Beside a robot's track, a cable chain rolls out along the floor and back. It needs a guide that keeps it in line and keeps feet and scrap from its sides. The chain is 150 mm wide and 75 mm high, and its lower run lies on the guide's floor. The guide covers 4,950 mm in a straight line and is fixed to concrete. A connector box 160 mm wide, open on top until its rim and lid go on, will be welded onto its floor, and cable plugs reach out over one side, with their lowest point 79 mm above the concrete. Nothing may stand up in the chain's path. Our press brake takes 3 m. Each robot has one such run and we make 300 robots a year; if you split the run, make the lengths alike.

A run of 4,950 mm won't go into a 3 m brake, so it becomes two identical channels of 2,475 mm, butted on the floor: 600 a year from one flat pattern.

The channel is 180 mm wide in 3 mm S235, so 174 mm inside. The chain has 12 mm on each side, and the connector box 7 mm. No torch reaches down that gap to the floor, so the box is welded from inside, before its rim goes on. The walls are 75 mm high, almost level with the chain's top and 4 mm below the plugs.

Three floor screws hold each length, 140 mm from the ends and in the middle. Their 9 mm holes are countersunk to 13 mm, so that heads of up to 13 mm lie flush and the chain passes over them. Use countersunk 7.5 mm frame screws for concrete, with heads of about 12 mm. An M8 head is 16 mm wide and would stand up 1.5 mm in the chain's path.

Laser cutting leaves sharp edges where people work. The channel is too long to tumble, so the top edges and ends are broken by 0.25 mm by hand.

The model, in build123d:

```python
"""Trough."""

from functools import cache
from typing import NamedTuple
from build123d import *

TROUGH_L = 2475
TROUGH_W = 180
TROUGH_H = 75
TROUGH_T = 3
STOCK = 3  # left on faces and bores that are machined
EDGE_BREAK, SHEET_BREAK = 0.5, 0.25  # on the cut edges that a hand meets
CUT = Mode.SUBTRACT
STANDING = (Align.CENTER, Align.CENTER, Align.MIN)


def disc(d, z0, z1, on=Plane.XY, at=((0, 0),), mode=Mode.ADD):
    """Cylinders between two heights over a plane."""
    with Locations(*[on.location * Pos(x, y, min(z0, z1)) for x, y in at]):
        Cylinder(d / 2, abs(z1 - z0), align=STANDING, mode=mode)


def block(x0, x1, y0, y1, z0, z1, r=0, on=Plane.XY, mode=Mode.ADD, taper=0):
    """A box between its faces; r rounds its upright edges, up to a slot. With taper it narrows from z0 to z1."""
    w, h = abs(x1 - x0), abs(y1 - y0)
    with BuildSketch(on.offset(z0)) as plan:
        with Locations(((x0 + x1) / 2, (y0 + y1) / 2)):
            if not r:
                Rectangle(w, h)
            elif 2 * r < min(w, h):
                RectangleRounded(w, h, r)
            elif w == h:
                Circle(r)
            else:
                SlotOverall(max(w, h), min(w, h), rotation=0 if w > h else 90)
    extrude(plan.sketch, z1 - z0, dir=on.z_dir, taper=taper, mode=mode)


def outline(points, on=Plane.XY):
    """A sketch through corners (x, y), or (x, y, radius) where they are rounded."""
    with BuildSketch(on) as plan:
        with BuildLine():
            Polyline(*[p[:2] for p in points], close=True)
        make_face()
        for p in points:
            if len(p) > 2:
                fillet(plan.vertices().sort_by_distance((*p[:2], 0))[0], p[2])
    return plan.sketch


def prism(points, z0, z1, on=Plane.XY, mode=Mode.ADD, taper=0):
    extrude(outline(points, on.offset(z0)), z1 - z0, dir=on.z_dir, taper=taper, mode=mode)


def turned(profile, on=Plane.XY, mode=Mode.ADD):
    """A profile of (radius, height) revolved about the plane's normal."""
    revolve(outline(profile, Plane(on.origin, on.x_dir, -on.y_dir)), Axis(on.origin, on.z_dir), mode=mode)


def facing(way, x=0, y=0, z=0):
    """The plane at a point that looks along an axis, such as "-Y". Its own x is X, or Y if it looks along X."""
    normal = [(way[1] == axis) * (1 if way[0] == "+" else -1) for axis in "XYZ"]
    return Plane((x, y, z), (0, 1, 0) if way[1] == "X" else (1, 0, 0), normal)


def shifted(plane, x=0, y=0):
    return Plane(plane.from_local_coords((x, y)), plane.x_dir, plane.z_dir)


class Holes(NamedTuple):
    """Holes that go into a face. The plane looks out of the metal."""
    face: Plane
    at: list
    d: float
    depth: float
    kind: str = "drill"  # or "tap", "ream"
    blind: bool = False
    sink: float = 0  # depth of a counterbore
    sink_d: float = 0
    pitch: float = 0
    cone: float = 0  # diameter of a countersink

    def seats(self, place=Location()):
        return [place * self.face.location * Pos(x, y, -self.sink) for x, y in self.at]

    def threads(self):
        return [{"male": False, "d": self.d, "pitch": self.pitch, "from": list(self.face.from_local_coords((x, y, 0))), "to": list(self.face.from_local_coords((x, y, -self.depth)))} for x, y in self.at]


class Pocket(NamedTuple):
    """A milled recess with round corners, from its mouth down. kind: "solid", "cored" (cast with STOCK), or "face" (a raised face, milled over)."""
    face: Plane
    w: float
    h: float
    r: float
    depth: float
    kind: str
    band: float  # how far the floor reaches in from the wall
    fit: bool = False  # H7, with a lead-in


class BackFace(NamedTuple):
    """The seat for screw heads behind a flange, which a disc cutter reaches from the side. The plane looks into the flange."""
    face: Plane
    inner: float
    outer: float
    width: float


class Rim(NamedTuple):
    """The edge of a face, which a chamfer mill breaks. The plane looks out of the metal."""
    face: Plane
    contour: list | float  # corners, or a diameter
    inside: bool = False  # the mouth of a bore
    gap: float = 0  # degrees that a round one leaves out to each side of +X


def break_edge(rim):
    face, size = rim.face, EDGE_BREAK
    if isinstance(rim.contour, list):
        with BuildPart() as burr:
            extrude(Face(outline(rim.contour).wire().offset_2d(size / 2)), size, dir=(0, 0, -1))
            prism(rim.contour, -size, size, mode=CUT, taper=45)
        add(face.location * burr.part, mode=CUT)
        return
    r, into = rim.contour / 2, size if rim.inside else -size
    start = Plane(face.location * Rot(0, 0, rim.gap) * Rot(90, 0, 0))
    revolve(outline([(r + into, 0), (r - into / 2, 0), (r - into / 2, -1.5 * size)], start), Axis(face.origin, face.z_dir), 360 - 2 * rim.gap, mode=CUT)


def machine(*features):
    """Takes holes, pockets and edge breaks out of the piece that is being built."""
    for f in features:
        if isinstance(f, Rim):
            break_edge(f)
            continue
        if isinstance(f, BackFace):
            turned([(f.inner / 2, 0), (f.outer / 2, 0), (f.outer / 2, -f.width), (f.inner / 2, -f.width)], f.face, CUT)
            continue
        if isinstance(f, Pocket):
            block(-f.w / 2, f.w / 2, -f.h / 2, f.h / 2, -f.depth, STOCK + 1 if f.kind == "cored" else 0, f.r, f.face, CUT)
            if f.fit:
                turned([(0, 0), (f.r + 0.6, 0), (f.r - 0.4, -1), (0, -1)], f.face, CUT)
            continue
        disc(f.d, -f.depth - (0 if f.blind else 0.5), 0, f.face, f.at, CUT)
        if f.sink:
            disc(f.sink_d, -f.sink, 0, f.face, f.at, CUT)
        for x, y in f.at if f.cone else ():
            turned([(0, 0), (f.cone / 2, 0), (0, -f.cone / 2)], shifted(f.face, x, y), CUT)
        if f.kind == "tap" and f.blind:
            disc(f.d - f.pitch, -f.depth - 3 * f.pitch, 0, f.face, f.at, CUT)


TOP = Plane.XY
TROUGH_ANCHORS = Holes(TOP.offset(TROUGH_T), [(x, 0) for x in (140, TROUGH_L / 2, TROUGH_L - 140)], 9, TROUGH_T, cone=13)


@cache
def make_trough():
    y, t = TROUGH_W / 2, TROUGH_T
    with BuildPart() as trough:
        prism([(-y, TROUGH_H), (-y, 0, 2 * t), (y, 0, 2 * t), (y, TROUGH_H), (y - t, TROUGH_H), (y - t, t, t), (t - y, t, t), (t - y, TROUGH_H)], 0, TROUGH_L, facing("+X"))
        ends = trough.edges().group_by(Axis.X)
        chamfer({*trough.edges().group_by(Axis.Z)[-1], *ends[0], *ends[-1]}, SHEET_BREAK)  # too long for tumbler and router, it is deburred by hand
        machine(TROUGH_ANCHORS)
    return trough.part


result = make_trough()
```
